An M3 threaded rod drives a drone's elevon, and on its own it is too slender for the job. Its ball joints are 266 mm apart; socket and lock nut cover the first 18.5 mm from each ball's centre. A stalled servo pushes along it with 390 N at mid-throw and 444 N at full down elevon. At full up elevon it pulls against the air, but if the elevon jams there, the servo pushes with up to 580 N to bring it down, as its lever is shorter. Partway the rod leaves the wing through a slot 8 mm wide. Find what keeps it straight, for 240 rods a year, partly out in the weather.

The bare rod, with a 2.4 mm core, buckles at about π² × 200,000 × 1.6 / 266² = 45 N, far below 390.

A tube over it adds stiffness where it counts, away from the axis. At 6 mm outside and 1.4 mm wall it would have 58 mm⁴, and in aluminium carry π² × 69,000 × 58 / 266² = 560 N by itself. That is enough against the air, even for the 444 N at full down elevon, but with the rod's 45 N it makes 605, only 4% over the 580 N of an elevon jammed at full up, and no rod is quite straight. So the sleeve is stainless steel tube, 6 mm outside with a 1 mm wall, which has 51 mm⁴ and carries π² × 193,000 × 51 / 266² = 1,370 N, over twice the 580. It passes the 8 mm slot with 1 mm on each side.

The bore is 4 mm, so the tube slides over the thread with 0.5 mm all round for the filled epoxy that joins them.

At 226 mm it fills the space between the lock nuts but for about 1.6 mm at each end, so they can still be tightened. The stainless tube is a stock size, sawn to length with no further work; aluminium tube with a 1.4 mm wall is not. Stainless steel, like 6061-T6, does not rust where the rod comes out into the rain.

The model, in FreeCAD:

```python
"""Pushrod sleeve. It stiffens the threaded rod against buckling under a stalled servo's push."""

import FreeCAD as App
import Part
from FreeCAD import Vector

SLEEVE_D, SLEEVE_WALL, SLEEVE_L = 6, 1, 226  # stainless steel tube, a stock size

outer = SLEEVE_D
inner = SLEEVE_D - 2 * SLEEVE_WALL
z0 = -SLEEVE_L / 2

tube = Part.makeCylinder(outer / 2, SLEEVE_L, Vector(0, 0, z0))
bore = Part.makeCylinder(inner / 2, SLEEVE_L, Vector(0, 0, z0))

result = tube.cut(bore)
Part.show(result)
```
